Behind a cleaning robot trails a squeegee arm that must swing 25° to each side and also lift by 13.5°; this part joins the two motions. It turns on a fixed upright post with a journal 11.92 mm in diameter and 22.4 mm long, between a shoulder above and a clip below. From the post's axis, the arm's level hinge pin, 7.94 mm in diameter, lies 26 mm to the rear at the journal's mid-height. The arm is a channel, open below, 51.4 mm wide inside, with its web 14 mm above the pin. A snagged squeegee can pull with 286 N. It runs unlubricated in dirty water, and 1,500 are made yearly.

Both motions are slow and both axes sit in dirty water, so I let the material be the bearing for the swing: a solid block of acetal, sawn from bar, milled to width and height and drilled, with no bushes and no grease.

The block's section does most of the fitting. Extruded acetal bar is sold some tenths of a millimetre oversize, which could use up the gaps below, so width and height are milled to +0/−0.1 mm. At 50.8 mm wide it leaves 0.3 mm on each side inside the channel, which keeps the arm from wobbling. At 22.225 mm high it has 0.2 mm of end play on the journal. The sawn length is 54 mm: 10 mm of wall remains ahead of the post's hole and 8 mm behind the pin's.

The post's hole is 12 mm, a running fit, and its top edge is countersunk. Under the full 286 N the pressure is 286 / (11.92 × 22.2) = 1.1 MPa, which is low for acetal. The cross hole is 7.9 mm, so the pin is pressed in and the arm turns on its ends.

The part in FreeCAD (millimetres):

```python
"""Knuckle."""

import FreeCAD as App
import Part
from FreeCAD import Vector

PIVOT_Y = -42
JOURNAL_D = 12
KNUCKLE = (50.8, 54, 22.225)
KNUCKLE_NOSE = 16
ARM_HINGE_Y = -16

part = Part.makeBox(*KNUCKLE, Vector(-KNUCKLE[0] / 2, -KNUCKLE_NOSE, -KNUCKLE[2] / 2))

journal = Part.makeCylinder(JOURNAL_D / 2, KNUCKLE[2] + 2, Vector(0, 0, -KNUCKLE[2] / 2 - 1))
countersink = Part.makeCone(JOURNAL_D / 2, JOURNAL_D / 2 + 0.6, 0.6, Vector(0, 0, KNUCKLE[2] / 2 - 0.6))
hinge = Part.makeCylinder(
    7.9 / 2, KNUCKLE[0] + 2, Vector(-KNUCKLE[0] / 2 - 1, ARM_HINGE_Y - PIVOT_Y, 0), Vector(1, 0, 0)
)

result = part.cut(journal).cut(countersink).cut(hinge)
Part.show(result)
```
